Maintenance staff must be able to read a valve's data years after it was installed. This plate carries that data on the rim of the valve body's top flange.

- The rim is 15 mm high and curved outward to a radius of 85 mm. The curve is true over 67°, then tightens.
- Two radial holes in the rim, 2 mm in diameter and 6 mm deep, lie 29° either side of the middle and 8 mm below the flange's top face.
- Keep at least 75 mm of length clear for text.
- The valve stands outdoors or in pits that flood, and its body can reach 150 °C.
- No sharp edges, as hands hold the flange when the valve is lifted.
- Volume: 2,000 a year.

Heat, water and years outdoors rule out a printed film, so the plate is 304 stainless sheet, laser cut and curved to the rim's 85 mm radius.

It spans 64°, just inside the 67° of true arc, so its ends lie flat. That makes it about 95 mm long. It is 12 mm high and centred on the pin holes, so its top edge is 2 mm below the flange's top face and its lower edge 1 mm above the flange's underside (15 - 8 - 6 = 1 mm). A 14 mm plate would be level with the underside (8 + 7 = 15 mm), and the play in its holes could let it stand 0.2 mm below, where fingers grip. At 12 mm, 0.8 mm is left even then.

Two grooved pins, driven into the body's holes, hold it without adhesive. The plate's holes are 2.4 mm for the 2 mm pins, which leaves a little room for errors in the curve. The holes are 86 mm apart along the arc. With pin heads of 3.5 mm, about 83 mm stays clear for text.

The sheet is 0.8 mm thick, stiff enough at this length to be tumbled, and tumbling takes the sharp edge off the laser cut.

The part in FreeCAD (millimetres):

```python
"""Name plate. Z points up; the origin is on the axis of the rim's curve, level with the pin holes, 8 below the flange's top face."""

import FreeCAD as App
import Part
from FreeCAD import Vector

OVAL_ARC = 85
PLATE_ARC = 64
PLATE_H = 12  # keeps the lower edge 1 above the flange's underside
PLATE_T = 0.8
PLATE_PIN = 29
REAR = Vector(0, 1, 0)
AXIS = Vector(0, 0, 1)


def hole(angle, d, depth):
    out = App.Rotation(AXIS, angle).multVec(REAR)
    return Part.makeCylinder(d / 2, depth, out * (OVAL_ARC + 1), -out)


profile = Part.Face(Part.makePolygon([
    Vector(OVAL_ARC, 0, -PLATE_H / 2),
    Vector(OVAL_ARC + PLATE_T, 0, -PLATE_H / 2),
    Vector(OVAL_ARC + PLATE_T, 0, PLATE_H / 2),
    Vector(OVAL_ARC, 0, PLATE_H / 2),
    Vector(OVAL_ARC, 0, -PLATE_H / 2),
]))
profile.rotate(Vector(0, 0, 0), AXIS, 90 - PLATE_ARC / 2)
plate = profile.revolve(Vector(0, 0, 0), AXIS, PLATE_ARC)
for angle in (PLATE_PIN, -PLATE_PIN):
    plate = plate.cut(hole(angle, 2.4, 2))

result = plate
Part.show(result)
```
